- Removable cover under a mobile platform. It closes the openings through which wheel drives are changed, and comes off with the platform standing over the fitter.
- Datum: middle of the pattern on the floor plate's underside, x across the platform.
- To be covered: two openings from x = ±12 to ±197, 68 wide, and 10 mm screw access holes at x = ±211 and ±236, y = ±25.
- The plate has M3 threads at x = ±100 and ±230, y = ±40. It ends at x = ±250, with wheels just beyond.
- The plate's underside is 40 above the ground; nothing may hang lower than 35.
- No load but its own weight, dirt and the odd scrape.
- 40 a year.

A flat plate is enough, since it carries nothing. It is laser-cut from 3 mm 5052 sheet and measures 488 × 90 mm, so it overlaps the outermost access holes by 3 mm and the long sides of the openings by 11 mm.

Only 5 mm is available below the floor plate. The sheet takes 3 mm, which leaves 37 mm to the ground, and the eight M3 holes are countersunk so that no head hangs lower or catches on a door strip. The heads sink 1.7 mm, so there is sheet left under them; in 1.5 mm sheet they would cut right through.

The corners are rounded to 8 mm. The hole pattern is symmetrical, so either end can face either wheel.

The part in OpenSCAD (millimetres):

```openscad
// Drive hatch. The outer face lies on z = WALL_T.

$fn = 96;

WALL_T = 3;
SIDES = [-1, 1];
HATCH_L = 488; // one under each axle
HATCH_W = 90;
HATCH_R = 8;
HATCH_SCREWS = [for (x = [-230, -100, 100, 230], sy = SIDES) [x, sy * 40]];
SCREW_D = 3;
CLEAR = 3.4; // clearance hole for SCREW_D
SINK = 2.24; // head of an ISO 10642 screw, in diameters
eps = 0.01;

module rounded_rectangle(l, w, r) {
    offset(r = r)
        square([l - 2 * r, w - 2 * r], center = true);
}

// Through hole with a 90 degree countersink, open at z = WALL_T
module countersink_hole(r, sink_r) {
    translate([0, 0, -eps])
        cylinder(h = WALL_T + 2 * eps, r = r);
    translate([0, 0, WALL_T - (sink_r - r)])
        cylinder(h = sink_r - r + eps, r1 = r, r2 = sink_r + eps);
}

module hatch() {
    difference() {
        linear_extrude(height = WALL_T)
            rounded_rectangle(HATCH_L, HATCH_W, HATCH_R);
        for (p = HATCH_SCREWS)
            translate(p)
                countersink_hole(CLEAR / 2, SINK * SCREW_D / 2);
    }
}

hatch();
```
